Air, water and cable enter a drilling spindle behind its barrel, through the part to be designed. z runs rearwards from the barrel's end, angles from the air inlet.
- Barrel, earthed: 44 mm bore; M4 threads, radius 27, 76/120/240/284°; 4 mm ducts at radius 26.5: air (0.6 MPa) 0°, water (0.2 MPa, with a mixed-metal corrosion inhibitor) ±27°. Water must not reach the motor.
- Fittings, all on one side: G1/8 elbows for air in, spent air (from the bore), water in and out; M12 × 1.5 cable gland. Hexagons: air 12, water 16, gland 14 mm.
- Inside: a 21 mm rod guide with leads (the motor's at 200 V) and splices round it. Its 43.92 × 2.92 mm flange is trapped by the release cylinder's spigot, 43.96 mm across, 4 mm long.
- Cylinder joins at z 38: M4 screws, radius 31, 45/135/225/315°, pulling rearwards with 2,470 N together.
- At most 85 mm across, and light: the lift axis accelerates it.
- 1,500 a year.

Five connections on one side need a thick ring, and aluminium keeps that ring light. It is turned from 6061-T6, drilled and tapped, then anodised. That coat insulates, and the motor's 200 V leads are spliced inside: with the coat all over, nothing would surely earth the ring, and a chafed lead could make it live. So the front face, 44 to 64 mm across, is turned bare after anodising, and the barrel's four M4 screws clamp it, metal to metal, to the earthed barrel. This cut takes off 0.05 mm, so the O-ring seats in that face are first sunk 0.85 mm, to end at 0.8 mm. They and the water drillings keep their coat.

The ports stand 27° apart, from −54 to 54°. Flat spot faces, 16 mm across for air and 19 mm for water and cable, seat the fittings and clear their hexagons. Three ports meet 4 mm drillings from the barrel. At the joint each has a seat 0.8 mm deep, which squeezes a 1 mm O-ring by 20%. The spent-air and cable ports open into the bore.

A sealed spigot centres the part in the barrel. Should a water joint leak, its O-ring keeps the water out of the motor.

The 39 mm bore leaves 9 mm round the guide for leads and splices. At the rear it widens to 44 mm for 7 mm, room for the flange and the cylinder's spigot. Each cylinder screw pulls with 2,470 / 4 = 618 N; its thread is 10 mm deep.

The model, in CadQuery:

```python
"""Manifold."""

from math import cos, radians, sin
import cadquery as cq

FIT = 0.04  # running and slip fits, taken off the shaft
EDGE, LEAD_IN = 0.3, 0.8  # chamfers: on edges, and where a seal enters
PITCH = {2: 0.4, 2.5: 0.45, 3: 0.5, 4: 0.7, 5: 0.8, 9.73: 0.907, 12: 1.5}
TAP_DRILL = {2: 1.6, 2.5: 2.05, 3: 2.5, 4: 3.3, 5: 4.2, 9.73: 8.8, 12: 10.5}
CLEARANCE = {2: 2.4, 2.5: 2.9, 3: 3.4, 4: 4.5}
COUNTERBORE = {2: 4.2, 2.5: 5, 4: 7.5}
SEAL_W = 2
SEAL_LAND = 1
SPIGOT_L = SEAL_W + 2 * SEAL_LAND
SEAL_ROOT = 41.6
PORT_SEAT = 7
PORT_SEAT_DEPTH = 0.8
BARREL_L = 141.7
BORE = 44
DUCT_D = 4
DUCT_R = 26.5
UNDERCUT_W = 6.2
SLEEVE_L = 22
SLEEVE_FLOAT = 0.1
SEAT_HALF = SLEEVE_L / 2 + SLEEVE_FLOAT
THRUST_Z = 9
SPACER_T = 2.5
FRONT_Z = THRUST_Z + SPACER_T
FRONT_LIP = 3
FRONT_SEAT = FRONT_LIP + SEAT_HALF
JACKET_Z = 39.5
JACKET_DEPTH = 38.5
REAR_LIP = 1
REAR_SEAT = JACKET_DEPTH + REAR_LIP + SEAT_HALF
WATER_AT = 6
SLEEVE_ZS = (FRONT_Z + FRONT_SEAT, JACKET_Z + REAR_SEAT)
REAR_D, MANIFOLD_L, COLLAR_D, COLLAR_L, MANIFOLD_CHAMFER = 73.5, 38, 64, 1.5, 4
MANIFOLD_BORE = 39
MANIFOLD_SCREW_R, MANIFOLD_SCREW_ANGLES, MANIFOLD_SCREW_SUNK = 27, (76, 120, 240, 284), 10
G18 = 9.73
GLAND_THREAD = 12
PORT_DEPTH = 8.5
SEAT_R, PORT_STEP = REAR_D / 2 - 1, 27
PORTS = {  # angle, place behind the barrel's front face (z 0 lies at BARREL_L), thread, spot face
    "exhaust": (-2 * PORT_STEP, 158, G18, 16),
    "water in": (-PORT_STEP, 161, G18, 19),
    "air": (0, 164.5, G18, 16),
    "water out": (PORT_STEP, 161, G18, 19),
    "cable": (2 * PORT_STEP, 158, GLAND_THREAD, 19),
}
DUCTS = {  # where each drilling opens into the barrel's bore
    "water in": [SLEEVE_ZS[0], JACKET_Z + WATER_AT + UNDERCUT_W / 2],
    "air": [SLEEVE_ZS[0] - UNDERCUT_W - SPIGOT_L, SLEEVE_ZS[1] + UNDERCUT_W + SPIGOT_L],
    "water out": SLEEVE_ZS,
}
TIE_R = 31
GUIDE_FLANGE = 3


def radial(z, r=0, angle=0):
    """A plane whose z points away from the axis, and whose x points to the rear."""
    x, y = cos(radians(angle)), sin(radians(angle))
    return cq.Plane(origin=(r * x, r * y, z), xDir=(0, 0, 1), normal=(x, y, 0))


def circle(r, angles):
    return [(r * cos(radians(a)), r * sin(radians(a))) for a in angles]


MANIFOLD_SCREWS = circle(MANIFOLD_SCREW_R, MANIFOLD_SCREW_ANGLES)
TIE_SCREWS = circle(TIE_R, range(45, 360, 90))


def tapped(at, d, depth):
    """A blind thread down from the workplane's points, drilled three pitches deeper."""
    thread = at.circle(d / 2).extrude(-depth)
    drill = at.circle(TAP_DRILL[d] / 2).extrude(-depth - 3 * PITCH[d])
    return thread.union(drill)


TIE_TAP = 10

spigot = (
    cq.Workplane("XY", origin=(0, 0, -SPIGOT_L))
    .circle((BORE - FIT) / 2)
    .extrude(SPIGOT_L)
    .faces("<Z")
    .chamfer(EDGE)
)
# water from a leaking port seal runs outward
seal_groove = (
    cq.Workplane("XY", origin=(0, 0, SEAL_LAND - SPIGOT_L))
    .circle(BORE / 2)
    .circle(SEAL_ROOT / 2)
    .extrude(SEAL_W)
)
# the front face is turned bare after anodising, to earth the ring on the barrel
collar = cq.Workplane("XY").circle(COLLAR_D / 2).extrude(COLLAR_L).faces("<Z").chamfer(EDGE)
manifold = (
    cq.Workplane("XY", origin=(0, 0, COLLAR_L))
    .circle(REAR_D / 2)
    .extrude(MANIFOLD_L - COLLAR_L)
    .faces("<Z")
    .chamfer(MANIFOLD_CHAMFER)
    .faces(">Z")
    .chamfer(EDGE)
    .union(collar)
    .union(spigot.cut(seal_groove))
)
manifold = (
    manifold.faces(">Z")
    .workplane(origin=(0, 0, 0))
    .cboreHole(MANIFOLD_BORE, BORE, SPIGOT_L + GUIDE_FLANGE)
    .faces(">Z")
    .edges(cq.selectors.RadiusNthSelector(0))
    .chamfer(LEAD_IN)
)

for name, (angle, z, thread, spot) in PORTS.items():
    seat = cq.Workplane(radial(z - BARREL_L, SEAT_R, angle))
    manifold = manifold.cut(seat.circle(spot / 2).extrude(REAR_D - SEAT_R))
    manifold = manifold.cut(tapped(seat, thread, PORT_DEPTH))
    if name in DUCTS:
        duct = cq.Workplane("XY").pushPoints(circle(DUCT_R, [angle]))
        manifold = manifold.cut(duct.circle(DUCT_D / 2).extrude(z - BARREL_L))
        manifold = manifold.cut(duct.circle(PORT_SEAT / 2).extrude(PORT_SEAT_DEPTH))
    else:
        manifold = manifold.cut(
            seat.circle(TAP_DRILL[thread] / 2).extrude(MANIFOLD_BORE / 4 - SEAT_R)
        )

manifold = (
    manifold.faces(">Z")
    .workplane(origin=(0, 0, 0))
    .pushPoints(MANIFOLD_SCREWS)
    .cboreHole(CLEARANCE[4], COUNTERBORE[4], MANIFOLD_SCREW_SUNK)
)
ties = cq.Workplane("XY", origin=(0, 0, MANIFOLD_L)).pushPoints(TIE_SCREWS)
manifold = manifold.cut(tapped(ties, 4, TIE_TAP))

result = manifold
```
